Three upright slots in an analyser's deck, each 14 mm wide and 82 mm long (the one farthest from the tank 80 mm), receive a hanging gel holder whose toe may swing up to 11 mm to either side; design the plate that guides it in and that the user lifts off for washing. Measured from the tank slot and the deck's top, the slots lie at x = 0, -42 and -92 mm, and two pins, 6 mm thick and 15 mm high, stand at x = -67, y = ±35 mm. The holder is 76 mm wide and 6 mm thick, with ears 103 mm wide that come down to 3.7 mm above the deck; a comb that travels beside it comes down to 17.7 mm. Screw heads leave 96.4 mm across, a bed begins at x = 21 mm, drips are 5% acetic acid, cleaning is with bleach, and 150 are made a year.

A swinging toe has to be caught and led into a 14 mm slot. Each slot therefore gets a funnel with flanks at 30° to the vertical. Over 14 mm of height it opens from 13 to 29.2 mm, so a 6 mm toe may be (29.2 - 6) / 2 = 11.6 mm off. The 13 mm throat is narrower than the slot below, so the toe can't land on the slot's edge. The same slopes lead drips back.

The funnels run out through both sides of the plate, because the 103 mm ears must sink into them. Only a 3 mm base is left beside the throats, 0.7 mm under the ears at their lowest. The plate's top, at 17 mm, stays as far under the comb.

The plate is 96 mm wide, to lie between the screw heads. Holes of 6.3 mm drop over the pins, so it lifts off without tools. If they went right through, the plate would also fit upside down after washing: the throats would then lie on top and catch a toe only (13 - 6) / 2 = 3.5 mm off, and the ears would strike the base. The holes are therefore blind, milled from below with a flat bottom, 15.5 mm deep for the 15 mm pins, which leaves 1.5 mm on top; upside down, the plate lies aslant on its pins and can't seat. It is milled from polypropylene, which stands the acid and the bleach.

The part in FreeCAD (millimetres):

```python
"""Guide plate. It funnels the hanging holder into reader, dryer and tank, leads drips back, and lifts off its pins for washing.

The tank slot, from which the brief measures, lies at x = -68 here; z = 0 is the deck's top."""

import math
import FreeCAD as App
import Part
from FreeCAD import Vector

READER_X = -160
DRYER_X = -110
TANK_X = -68
PLAY = 0.3
TANK_W = 82
GUIDE_X, GUIDE_W, GUIDE_H, GUIDE_BASE, THROAT, FUNNEL = (-181, -49), 96, 17, 3, 13, 30
STOP_D = 6
PIN_HOLE_H = 15.5  # blind, over pins 15 high, so that the plate can't seat upside down
X = Vector(1, 0, 0)
SIDES = (-1, 1)


def rect(x0, x1, y0, y1, r=0):
    return [(x0, y0, r), (x1, y0, r), (x1, y1, r), (x0, y1, r)]


def centred(length, width, r=0, x=0, y=0):
    return rect(x - length / 2, x + length / 2, y - width / 2, y + width / 2, r)


def pad(outline, z0, z1, plane=App.Placement()):
    """Sketches an outline of corners (x, y) or (x, y, radius), and extrudes it from z0 to z1 above the plane."""
    points = [Vector(p[0], p[1], z0) for p in outline]
    solid = Part.Face(Part.makePolygon(points + points[:1])).extrude(Vector(0, 0, z1 - z0))
    for x, y, r in [p for p in outline if p[2:] and p[2]]:
        middle = Vector(x, y, (z0 + z1) / 2)
        solid = solid.makeFillet(r, [e for e in solid.Edges if e.CenterOfMass.distanceToPoint(middle) < 1e-4])
    return solid.transformed(plane.toMatrix())


def boss(d, z0, z1, places):
    return [Part.makeCylinder(d / 2, z1 - z0, p + Vector(0, 0, z0)) for p in places]


def mirrored(outline):
    """An outline's right half, and its left half after it."""
    return outline + [(-x, *rest) for x, *rest in outline[::-1]]


ALONG_Y = App.Placement(Vector(0, 0, 0), App.Rotation(X, 90))  # x and z, toward the front
GUIDE_PINS = [Vector((READER_X + DRYER_X) / 2, s * 35, 0) for s in SIDES]

mouth = THROAT / 2 + (GUIDE_H - GUIDE_BASE) * math.tan(math.radians(FUNNEL))
guide = pad(rect(*GUIDE_X, -GUIDE_W / 2, GUIDE_W / 2, 3), 0, GUIDE_H)
for x in READER_X, DRYER_X, TANK_X:
    guide = guide.cut(pad([(x + u, z) for u, z in mirrored([(THROAT / 2, GUIDE_BASE), (mouth, GUIDE_H)])], -GUIDE_W / 2, GUIDE_W / 2, ALONG_Y))
    guide = guide.cut(pad(centred(THROAT, TANK_W, 3.2, x), 0, GUIDE_BASE))
guide = guide.cut(boss(STOP_D + PLAY, 0, PIN_HOLE_H, GUIDE_PINS))

result = guide.removeSplitter()
Part.show(result)
```
